Vertical shaft for one disc brush of a floor washer; 13 per machine, 325 a year.

Heights are from the deck's underside. A bearing unit with a 30 mm bore grips the shaft from −40 to −2 mm. A double sprocket, bore 30 mm with an 8 × 7 × 40 mm key, is centred at +96; its chains run at +74 and +119. A ball bearing 6206 sits from +150 to +166, under a closed cap whose roof is at +174. A loose sleeve, bore 30.2 mm, fills the shaft from the sprocket's top at +124 to the ball bearing's inner ring. Below, a tube with a 30.1 mm socket slips on from −60 down to −113 and is held by an M8 cross bolt at −82.

If a brush jams, the shaft takes 280 N·m and a chain pull of 5.7 kN. Thrust is about 100 N upward, 1.5 kN at worst. The lower end stands in detergent spray.

Detergent runs down to the lower end, so the shaft is 304 stainless. It is 278 mm long, from −110 to +168 mm, which leaves 3 mm in the socket and 6 mm under the cap.

Everything it carries has a 30 mm bore, so it is one plain diameter. Only the top 18 mm are turned to 30.015 mm, to press into the ball bearing. Both bearing seats are turned in one setting, so they share an axis. There is no shoulder; thrust passes through the press fit and the clamping screws, and upward also from the sprocket through the sleeve into the ball bearing.

If one chain pulled alone it would bend the shaft with 5.7 kN × 44 mm = 250 N·m, about 110 MPa beside the key seat. The seat is 4 mm deep and centred at +96. The 8.2 mm cross hole leaves enough for the jam: 280 N·m gives about 69 MPa there.

CAD program (CadQuery, mm):

```python
"""Spindle, drawn upward along z from its lower end, which lies 110 below the deck's underside.

The heights among the constants (DECK_UNDER, SPINDLE_LOW, STEM_BOLT_Z, CHAINS_Z and the like) are from the floor.
"""

import cadquery as cq

SHEET = 3.04
THICK = 9.53
SLAB = 15.88
SHAFT = 30
KEY_W = 8
KEY_H = 7
KEY_SUNK = 4
KEY_LONG = 40
CROSS_HOLE = 8.2
DECK_UNDER = 470
SPINDLE_LOW = 360
SPINDLE_TOP = 638
STEM_BOLT_Z = 388  # with one bolt out, stem and brush drop off the raised deck
JOURNAL_D, JOURNAL_LONG = 30.015, 18  # the top bearing's seat, m5
SHOE_PILLARS = (50, 95)
CHAINS_Z = [DECK_UNDER + SHEET + SLAB + pillar + THICK / 2 for pillar in SHOE_PILLARS]
TWIN_Z = sum(CHAINS_Z) / 2


def key_shape(d, z, length):
    """The seat of a DIN 6885 key on the +x side of a shaft along z, or the key in it."""
    return (
        cq.Workplane("YZ")
        .workplane(offset=d / 2 - KEY_SUNK)
        .center(0, z)
        .slot2D(length, KEY_W, 90)
        .extrude(KEY_H)
    )


SPINDLE_LONG = SPINDLE_TOP - SPINDLE_LOW


def spindle_profile():
    seat = SPINDLE_LONG - JOURNAL_LONG
    return [
        (0, 0),
        (SHAFT / 2 - 1, 0),
        (SHAFT / 2, 1),
        (SHAFT / 2, seat - 1),
        (JOURNAL_D / 2, seat),
        (JOURNAL_D / 2, SPINDLE_LONG - 1),
        (JOURNAL_D / 2 - 1, SPINDLE_LONG),
        (0, SPINDLE_LONG),
    ]


def make_spindle():
    shaft = cq.Workplane("XZ").polyline(spindle_profile()).close().revolve(360, (0, 0), (0, 1))
    cross_hole = (
        cq.Workplane("XZ")
        .center(0, STEM_BOLT_Z - SPINDLE_LOW)
        .circle(CROSS_HOLE / 2)
        .extrude(SHAFT, both=True)
    )
    return shaft.cut(cross_hole).cut(key_shape(SHAFT, TWIN_Z - SPINDLE_LOW, KEY_LONG))


result = make_spindle()
```
